Each of a dispensing pump's two glass cylinders, 12 mm inside and 15 mm outside, must be sealed at its foot in a 15.1 mm pocket of a PTFE block; 8,000 seals are needed a year. With the pocket's floor as zero, the glass stands at 1 mm, pressed down only by an O-ring squeezed 0.3 mm, and the piston comes down until its 8.6 mm nose is at 0.15 mm and its 11.9 mm body at 1.15 mm, so that little air stays behind. In the floor lie a 6 mm valve seat, 2.7 mm off the axis and 0.1 mm deep, which must be kept in while its 1.8 mm bore stays open, and a 3.5 mm inlet port 3.7 mm off the axis. The liquid is water, ethanol, acid or alkali at up to 1 bar.

The O-ring presses gently, so the seal must be soft and its contact narrow. I turn it from PTFE, which yields to the ground glass and resists all the reagents.

The disc is 15 mm across, which centres it in the pocket, but its top 0.3 mm is only 13.4 mm. The glass therefore rests on a band 0.7 mm wide, right beside its bore. That is 28 mm² instead of the 64 mm² of the whole end face, so the same force presses more than twice as hard. It also leaves no crevice under the glass where old titrant could stay.

The 9 mm hole lets the piston's nose in with 0.2 mm of clearance all round, so the nose fills it and drives the air out. The hole leaves the valve's bore and most of the inlet port open. The valve seat reaches 5.7 mm from the axis, so the disc covers its outer 1.2 mm and keeps it in.

CAD program (FreeCAD, mm):

```python
"""End seal."""

import FreeCAD as App
import Part
from FreeCAD import Vector

CYLINDER_D = 15
SEAL_H = 1
SEAL_LAND = 13.4
SEAL_WEB = 0.7
SEAL_BORE = 9

seal = Part.makeCylinder(CYLINDER_D / 2, SEAL_WEB)
seal = seal.fuse(Part.makeCylinder(SEAL_LAND / 2, SEAL_H))
seal = seal.cut(Part.makeCylinder(SEAL_BORE / 2, SEAL_H + 2, Vector(0, 0, -1)))

result = seal.removeSplitter()
Part.show(result)
```
